- Right leg of a router's travelling gantry.
- Datum: bench level, on the rear tie beam's centreline. y runs to the rear, z up.
- Two tie beams, 20 mm wide and 40 mm high, butt against the inner face at y = 0 and -56, centred at z = 30. Each end has M6 threads at z = 20 and 40. They must meet the upright squarely.
- Two 12 mm guide shafts, tapped M6, end here at y = 42, z = 238 and 358.
- A stepper sits outside at y = 42, z = 298: 38.1 mm pilot, M4 screws on a 47.14 mm square. Its 20 mm coupling reaches inward.
- A cross beam bolts to the rear edge with M6 at z = 212 and 242. Cable clips need M5 on the outer face.
- A cable bracket 4 mm high lies under its path.
- Worst cut: 104 N rearward on the lower shaft, 60 N forward on the upper.
- 500 a year.

Beam and clips want fixing points on different faces, so the upright is a slotted 6063-T6 extrusion, 26 x 140 mm with five cells. It is sawn to 368 mm, milled and anodised.

The foot needs the full 140 mm to reach both ties. Above z = 73 nothing bolts to the front half, so it is cut away with a 6 mm radius in the corner, leaving a post 70 mm wide.

A rebate 1 mm deep and 40 mm high on the inner face forms a ledge that stands on both ties and sets the upright square. Its underside is then 10 mm above the bench and clears the bracket by 6 mm.

The shaft seats are 12.03 mm wide and 24 mm deep. They pass the 3 mm inner skin and enter the outer one by 1 mm, so the shaft is held at two places. The M6 head pulls on the 2 mm that remain.

The motor's pilot seat is 38.2 mm wide, with a 24 mm way through for the coupling.

The model, in CadQuery:

```python
"""Right upright. z = 0 is its underside, 10 mm above the bench; x = 0 is the middle of its thickness, with the motor's side at +x."""

import cadquery as cq

SIDES = (-1, 1)
CLEAR = {3: 3.4, 4: 4.5, 5: 5.5, 6: 6.6}  # clearance holes
LEAD_IN = 0.4
REBATE = 1  # the depth of the ledge that stands on the tie beams
NUT_SLOT = (6.2, 2.2, 11, 5, 6, 8)
CORE_D = 5  # screw ports, the core size of M6
MEMBER_H = 60
Y_Z = MEMBER_H / 2
SHAFT_SEAT_D = 12.03
UPRIGHT_W, UPRIGHT_T, UPRIGHT_H, UPRIGHT_PITCH, UPRIGHT_WALL = 140, 26, 368, 28, 3
UPRIGHT_Z, FOOT_H, FOOT_R = 10, 63, 6
BEAM_W = 40
BEAM_CORE = 10
TIE_DY = (-2 * UPRIGHT_PITCH, 0)
X_DY, X_Z, X_SHAFT_DZ = 1.5 * UPRIGHT_PITCH, 298, 60
X_SEAT = UPRIGHT_T - UPRIGHT_WALL + 1  # both skins of an upright hold the shaft
MOTOR_PITCH = 47.14
MOTOR_HOLES = [(a * MOTOR_PITCH / 2, b * MOTOR_PITCH / 2) for a in SIDES for b in SIDES]
PILOT_SEAT_D, PILOT_SEAT_DEEP, COUPLING_WAY = 38.2, 3.5, 24


def slot_outline(mouth, lip, cavity, upright, floor, deep):
    """A T-slot that opens towards +y at y = 0."""
    half = [(mouth / 2, 1), (mouth / 2, -lip), (cavity / 2, -lip), (cavity / 2, -upright), (floor / 2, -deep)]
    return [(-u, v) for u, v in half] + half[::-1]


def quarters(points):
    """An outline that is symmetric both ways, from its first quarter."""
    upper = points + [(-u, v) for u, v in points[::-1]]
    return upper + [(u, -v) for u, v in upper[::-1]]


def upright_section():
    """26 x 140 with five cells, the 140 along y."""
    cells = [k * UPRIGHT_PITCH for k in range(-2, 3)]
    places = [(0, UPRIGHT_W / 2, 0), (0, -UPRIGHT_W / 2, 180)]
    places += [(s * UPRIGHT_T / 2, y, -90 * s) for s in SIDES for y in cells]
    slots = [cq.Location((x, y, 0), (0, 0, 1), angle) for x, y, angle in places]
    slot = slot_outline(*NUT_SLOT)
    hollow = quarters([(UPRIGHT_T / 2 - UPRIGHT_WALL, 6.3), (7, 6.3), (3.4, 9.4)])
    return (
        cq.Sketch()
        .rect(UPRIGHT_T, UPRIGHT_W)
        .vertices()
        .fillet(1.5)
        .reset()
        .push(slots)
        .polygon(slot + slot[:1], mode="s")
        .reset()
        .push([(0, k * UPRIGHT_PITCH) for k in (-1.5, -0.5, 0.5, 1.5)])
        .polygon(hollow + hollow[:1], mode="s")
        .reset()
        .push([(0, y) for y in cells])
        .circle(CORE_D / 2, mode="s")
        .reset()
    )


def lead_in(origin, normal, d):
    """The chamfer at a bore's mouth."""
    cone = cq.Solid.makeCone(
        d / 2 + LEAD_IN, d / 2 - 0.1, LEAD_IN + 0.1, cq.Vector(*origin), cq.Vector(*normal) * -1
    )
    return cq.Workplane(obj=cone)


def motor_seat(origin, screw_d):
    """What a motor needs in the wall it sits on: pilot, way for the coupling, four holes."""
    pilot = cq.Workplane("YZ", origin=origin).circle(PILOT_SEAT_D / 2).extrude(-PILOT_SEAT_DEEP)
    way = cq.Workplane("YZ", origin=origin).circle(COUPLING_WAY / 2).extrude(-UPRIGHT_T)
    screws = cq.Workplane("YZ", origin=origin).pushPoints(MOTOR_HOLES).circle(screw_d / 2).extrude(-UPRIGHT_T)
    return pilot.union(way).union(screws).union(lead_in(origin, (1, 0, 0), PILOT_SEAT_D))


UPRIGHT_TIE_HOLES = [(y, Y_Z - UPRIGHT_Z + c * BEAM_CORE) for y in TIE_DY for c in SIDES]
UPRIGHT_SHAFT_HOLES = [(X_DY, X_Z - UPRIGHT_Z + s * X_SHAFT_DZ) for s in SIDES]


def upright():
    """One wide extrusion, its front half cut away above the foot; its inner face looks along -x."""
    inner = -UPRIGHT_T / 2
    front = (
        cq.Workplane("XY")
        .box(2 * UPRIGHT_T, UPRIGHT_W, UPRIGHT_H, centered=(True, False, False))
        .edges("|X")
        .fillet(FOOT_R)
        .translate((0, -UPRIGHT_W, FOOT_H))
    )
    # its ledge stands on both tie beams
    ledge = (
        cq.Workplane("XY")
        .box(2 * REBATE, UPRIGHT_W, BEAM_W, centered=(True, True, False))
        .translate((inner, 0, 0))
    )
    holes = (
        cq.Workplane("YZ")
        .pushPoints(UPRIGHT_TIE_HOLES + UPRIGHT_SHAFT_HOLES)
        .circle(CLEAR[6] / 2)
        .extrude(UPRIGHT_T, both=True)
    )
    seats = (
        cq.Workplane("YZ", origin=(inner, 0, 0))
        .pushPoints(UPRIGHT_SHAFT_HOLES)
        .circle(SHAFT_SEAT_D / 2)
        .extrude(X_SEAT)
    )
    post = (
        cq.Workplane("XY")
        .placeSketch(upright_section())
        .extrude(UPRIGHT_H)
        .cut(front)
        .cut(ledge)
        .cut(holes)
        .cut(seats)
    )
    for y, z in UPRIGHT_SHAFT_HOLES:
        post = post.cut(lead_in((inner, y, z), (-1, 0, 0), SHAFT_SEAT_D))
    return post


result = upright().cut(motor_seat((UPRIGHT_T / 2, X_DY, X_Z - UPRIGHT_Z), CLEAR[4]))
```
